Design the slow shaft of a gear motor: 8.7 rpm, 400 Nm, 10,000 a year. All positions are in mm behind the shoulder that the customer's hub stops against.

- Ahead of the shoulder: an end 35 k6 x 70, key 10 x 8 x 56, centre thread M12 to DIN 332.
- 7.3 to 17.3: a lip seal for a 47 mm shaft.
- 24 to 47: a ball bearing, bore 40, which locates the shaft.
- 47 to 79: a loose spacer, bore 40.
- 79 to 127: a gear wheel, bore 38 H5, key 10 x 8 x 45, lightly shrunk on.
- 127 to 144: a ball bearing, bore 35, then a 0.3 shim and a circlip.

Bearings, spacer and wheel all go on from the rear. A chain may pull sideways with 7 kN at the middle of the end. Another shaft's pinion turns behind 166, so stop before 160.

Everything goes on from the rear, so the diameters fall in that direction from one collar: 50, 40, 38, 35. The collar is 47 mm where it carries the seal and 50 mm from 18.5 to 24, behind the seal, and its rear face locates the front bearing. A 40 x 90 x 23 bearing wants a shoulder of at least 49. A collar of 47 mm throughout, with a 1 mm chamfer, would be flat only to 45; at 50 mm, with its rear edge broken by no more than 0.5, it is flat to 49.

Bending is greatest in the middle of that bearing: 7,000 N x 70.5 mm is 494 Nm, or 79 MPa in 40 mm. Torsion adds 32 MPa. C45 bears this without hardening, so I turn the shaft from bar and grind the seats.

Under the spacer the diameter drops to 39.95, so the bearing slides freely until its own seat. The wheel's seat is 38.03, which gives the light shrink. It ends at 126.5, half a millimetre short of the hub, so the rear bearing presses on the hub and not on the shaft's step.

Both keyways are 5 mm deep with round ends and lie in one line. The shaft ends at 149, leaving 3.2 mm behind the circlip's groove.

The model, in OpenSCAD:

```openscad
// Output shaft, standing on its front end at z = 0; the hub's shoulder lies at z = 70.
// y in the comments is the position behind that shoulder, negative ahead of it.

$fn = 96;
eps = 0.01;

SHIM = 0.3;
OUTPUT_SEAT = 24;
INNER_SEAT = 127;

start = -70;  // y of the shaft's lower end, which lies at z = 0

// Diameters and upper ends of the steps
end_d = 35;  // end 35 k6 x 70
end_z = 0 - start;
collar_d = 47;  // under the seal
collar_z = 18.5 - start;
shoulder_d = 50;  // behind the seal, for the front bearing
shoulder_z = OUTPUT_SEAT - start;
seat_d = 40;
seat_z = 47 - start;
middle_d = 39.95;
middle_z = 78.5 - start;
gear_d = 38.03;
gear_z = INNER_SEAT - 0.5 - start;
inner_d = 35;
inner_z = 149 - start;

edge = 1;
small_edge = 0.5;

// DIN 471 circlip on the inner end
clip_floor = 33;
clip = 1.5;
clip_width = 1.6;
clip_face = INNER_SEAT + 17 + SHIM - start;

// DIN 6885 keys
key_width = 10;
key_height = 8;
key_depth = 5;  // in shaft

// M12 tapped hole
thread_d = 12;
pitch = 1.75;
tap_depth = 28;
core = 10.3 / 2;


module shaft_body() {
    rotate_extrude()
        polygon([
            [0, 0],
            [end_d / 2 - edge, 0],
            [end_d / 2, edge],
            [end_d / 2, end_z],
            [collar_d / 2 - edge, end_z],
            [collar_d / 2, end_z + edge],
            [collar_d / 2, collar_z],
            [shoulder_d / 2 - small_edge, collar_z],
            [shoulder_d / 2, collar_z + small_edge],
            [shoulder_d / 2, shoulder_z - small_edge],
            [shoulder_d / 2 - small_edge, shoulder_z],  // flat to 49 for the bearing
            [seat_d / 2, shoulder_z],
            [seat_d / 2, seat_z - 1],  // a very low step is a lead-in cone
            [middle_d / 2, seat_z],
            [middle_d / 2, middle_z],
            [gear_d / 2, middle_z],
            [gear_d / 2, gear_z - small_edge],
            [gear_d / 2 - small_edge, gear_z],
            [inner_d / 2, gear_z],
            [inner_d / 2, inner_z - edge],
            [inner_d / 2 - edge, inner_z],
            [0, inner_z]
        ]);
}

// Groove for the circlip
module groove() {
    rotate_extrude()
        translate([clip_floor / 2, clip_face + clip - clip_width])
            square([(inner_d + 3 - clip_floor) / 2, clip_width]);
}

// Round-ended key along z, rising along x from its floor
module make_key(length) {
    hull()
        for (side = [-1, 1])
            translate([0, 0, side * (length - key_width) / 2])
                rotate([0, 90, 0])
                    cylinder(d = key_width, h = key_height);
}

// DIN 332 D M12, drilled two pitches deeper than its thread
module centre_hole() {
    drill_end = tap_depth + 2 * pitch;
    rotate_extrude()
        polygon([
            [0, -eps],
            [9, -eps],
            [9, 0],
            [6.5, 4.3],
            [6.5, 9.5],
            [thread_d / 2, 9.5],
            [thread_d / 2, tap_depth],
            [core, tap_depth],
            [core, drill_end],
            [0, drill_end + 0.6 * core]
        ]);
}


difference() {
    shaft_body();
    groove();
    // width 10 keyways: length, y, shaft diameter
    for (k = [[56, -35, 35], [45, 102.5, 38]])
        translate([k[2] / 2 - key_depth, 0, k[1] - start])
            make_key(k[0]);
    centre_hole();
}
```
